The next link of a robot arm bolts to this part, which turns on crossed rollers and is driven by a thin steel cup. Datum: the output face, z = 0.

- Link: six M4 screws on a 23 mm circle, centred in an 11 H7 bore up to 5 mm deep.
- Lip seal for a 30 mm shaft, from z = 1.2 to 5.2, fitted over the output end.
- Rollers: 4 mm, at 45° either way on a 35 mm circle, at z = 9. The fixed rings' lands are 35.8 mm across.
- Cup: flat 23 mm boss, 2.4 mm thick, seated at z = 12.3, with an 11 mm bore. Six M4 screws on a 17 mm circle enter by 5.6 mm; three 2.5 mm dowels sit midway between them on a 16 mm circle and enter by 3 mm. They are tight in the cup too, so their holes in cup and ring are reamed together. A 2 mm plate with an 11.1 mm bore lies on the boss.
- Torque 54 N m momentary; tilt 41 N m with 820 N sideways.
- The far side is full of grease, and none may pass.
- Make 4,000 a year.

One piece serves as flange, inner race and seal shaft, so it is 100Cr6. It is turned, drilled and tapped soft. Race and seal land are induction hardened, then all running and fitting faces are ground.

The V-shaped race has a 0.8 mm groove at its root where the grinding wheel runs out. The 30 mm land has a taper at its end for the seal's lip, but it narrows only to 29.4 mm, and a free lip is about 1 mm smaller than its shaft. It could catch on the edge and leak. So the seal is fitted over a smooth cone that stands on the output face, centred in the 11 mm bore, and widens from 27 to 29.5 mm.

All threads are blind. Link screws and cup screws enter from opposite faces and are staggered by 30°, so no hole gives grease a way through. Three dowel seats are 0.01 mm tight, because the dowels must share the 54 N m with the screws' friction.

The cup centres on a 10.98 mm pilot. It is 3.6 mm high, so it passes the 2.4 mm boss and also locates the plate. An undercut at its foot lets the boss lie flat.

The model, in build123d:

```python
"""Output ring. Output flange and inner race, with the seal's land and the cup's seat."""

from math import cos, hypot, radians, sin, sqrt, tan
from build123d import *

EDGE = 0.3  # usual edge break and lead-in
SMALL_EDGE, FINE_EDGE = 0.2, 0.1
ROOT_R = 0.5  # inside corners of hardened rings
SLIP = 0.02  # clearance of a pilot, off the shaft
PITCH = {2: 0.4, 3: 0.5, 4: 0.7}  # ISO 261 coarse threads
RACE_PCD = 35
ROLLER_D = 4
RACE_V = ROLLER_D / sqrt(2)  # half the diagonal of the square channel; sorted rollers fill it without play
RACE_GAP = 0.4  # from the pitch circle to each ring's land
RACE_HALF = RACE_V - RACE_GAP  # half the V's width at the lands
INNER_LAND_D = RACE_PCD - 2 * RACE_GAP
INNER_APEX_D = RACE_PCD - 2 * RACE_V
RELIEF_W, RELIEF_D = 0.8, 29  # run-out for the wheel at the root of the V
OUT_H, OUT_SHOULDER, RACE_Z = 12.3, 5.7, 9
CENTRE_BORE_D, CENTRE_BORE_DEPTH = 11, 5  # 11 H7 centres the next link
OUT_THREAD, OUT_HOLES, OUT_PCD, OUT_THREAD_DEPTH = 4, 6, 23, 8  # size 14 output face: 6 x M4 on 23
CUP_PILOT_D, CUP_PILOT_H = 11, 3.6
UNDERCUT_R, UNDERCUT_W = 0.3, 1.2  # at the pilot's foot, so that the cup lies flat on its seat; as deep as its radius
CUP_SCREW = 4
CUP_SCREWS = 6
CUP_PCD = 17
CUP_THREAD_DEPTH = 6.8
STAGGER = 180 / CUP_SCREWS  # output threads and dowels lie between the cup screws
DOWEL_D = 2.5
DOWEL_SEAT = 3
CUP_DOWELS = 3
CUP_DOWEL_PCD = 16
DOWEL_SEAT_D = DOWEL_D - 0.01  # driven in; the piece over each dowel keeps it captive
DRILL_PAST = 2.2  # pitches of drilled hole under a blind thread
REAM_PAST = 0.6  # drilled hole under a dowel
SEAL_ID = 30
SEAL_LEAD_L, SEAL_LEAD = 0.7, 0.3  # lead-in on the shaft: length, depth


def polar(r, angle):
    return r * cos(radians(angle)), r * sin(radians(angle))


def circle_of(pcd, count, start=0):
    return [polar(pcd / 2, start + 360 * k / count) for k in range(count)]


def chamfered(corners):
    """(diameter, z) points of a turned outline; a third number chamfers that corner."""
    points = []
    for k, (d, z, *size) in enumerate(corners):
        if not size:
            points.append((d, z))
            continue
        for d2, z2, *_ in (corners[k - 1], corners[(k + 1) % len(corners)]):
            share = size[0] / hypot((d2 - d) / 2, z2 - z)
            points.append((d + (d2 - d) * share, z + (z2 - z) * share))
    return points


def half_section(*corners, rounds=()):
    """Half the section of a turned piece, on XZ; rounds are (diameter, z, radius) of filleted corners."""
    with BuildSketch(Plane.XZ) as section:
        with BuildLine():
            Polyline([(d / 2, z) for d, z in chamfered(corners)], close=True)
        make_face()
        for d, z, radius in rounds:
            fillet(section.vertices().sort_by_distance((d / 2, z, 0))[0], radius)
    return section.sketch


def bored_hole(d, depth, drill=None, past=0, edge=SMALL_EDGE):
    """Cutter for a blind hole down from z = 0: countersink, full size to depth, then the drill and its point."""
    drill = drill or d
    floor = depth + past
    step = [(d, -depth), (drill, -depth)] if drill < d else []
    with BuildPart(mode=Mode.PRIVATE) as hole:
        revolve(half_section((0, 0), (d + 2 * edge, 0), (d, -edge), *step, (drill, -floor),
                             (0, -floor - drill / 2 / tan(radians(59)))), Axis.Z)
    return hole.part


def tapped_hole(size, depth):
    return bored_hole(size, depth, size - PITCH[size], DRILL_PAST * PITCH[size], edge=FINE_EDGE)


CUP_SCREWS_AT = circle_of(CUP_PCD, CUP_SCREWS)
CUP_DOWELS_AT = circle_of(CUP_DOWEL_PCD, CUP_DOWELS, STAGGER)
OUT_HOLES_AT = circle_of(OUT_PCD, OUT_HOLES, STAGGER)


def from_below(z, places):
    return [Location((x, y, z), (180, 0, 0)) for x, y in places]


def from_above(z, places):
    return [Location((x, y, z)) for x, y in places]


pilot, relief_lip = CUP_PILOT_D - SLIP, INNER_APEX_D + RELIEF_W
neck = pilot - 2 * UNDERCUT_R
with BuildPart() as ring:
    revolve(half_section(
        (0, CENTRE_BORE_DEPTH), (CENTRE_BORE_D, CENTRE_BORE_DEPTH), (CENTRE_BORE_D, 0, EDGE),
        (SEAL_ID - 2 * SEAL_LEAD, 0), (SEAL_ID, SEAL_LEAD_L), (SEAL_ID, OUT_SHOULDER), (INNER_LAND_D, OUT_SHOULDER, SMALL_EDGE),
        (INNER_LAND_D, RACE_Z - RACE_HALF), (relief_lip, RACE_Z - RELIEF_W / 2), (RELIEF_D, RACE_Z - RELIEF_W / 2),
        (RELIEF_D, RACE_Z + RELIEF_W / 2), (relief_lip, RACE_Z + RELIEF_W / 2), (INNER_LAND_D, RACE_Z + RACE_HALF),
        (INNER_LAND_D, OUT_H, SMALL_EDGE), (neck, OUT_H), (neck, OUT_H + UNDERCUT_W / 3), (pilot, OUT_H + UNDERCUT_W),
        (pilot, OUT_H + CUP_PILOT_H, EDGE), (0, OUT_H + CUP_PILOT_H),
        rounds=[(SEAL_ID, OUT_SHOULDER, ROOT_R), (CENTRE_BORE_D, CENTRE_BORE_DEPTH, ROOT_R), (neck, OUT_H, UNDERCUT_R)]), Axis.Z)
    with Locations(from_below(0, OUT_HOLES_AT)):
        add(tapped_hole(OUT_THREAD, OUT_THREAD_DEPTH), mode=Mode.SUBTRACT)
    with Locations(from_above(OUT_H, CUP_SCREWS_AT)):
        add(tapped_hole(CUP_SCREW, CUP_THREAD_DEPTH), mode=Mode.SUBTRACT)
    with Locations(from_above(OUT_H, CUP_DOWELS_AT)):
        add(bored_hole(DOWEL_SEAT_D, DOWEL_SEAT, past=REAM_PAST), mode=Mode.SUBTRACT)

result = ring.part
```
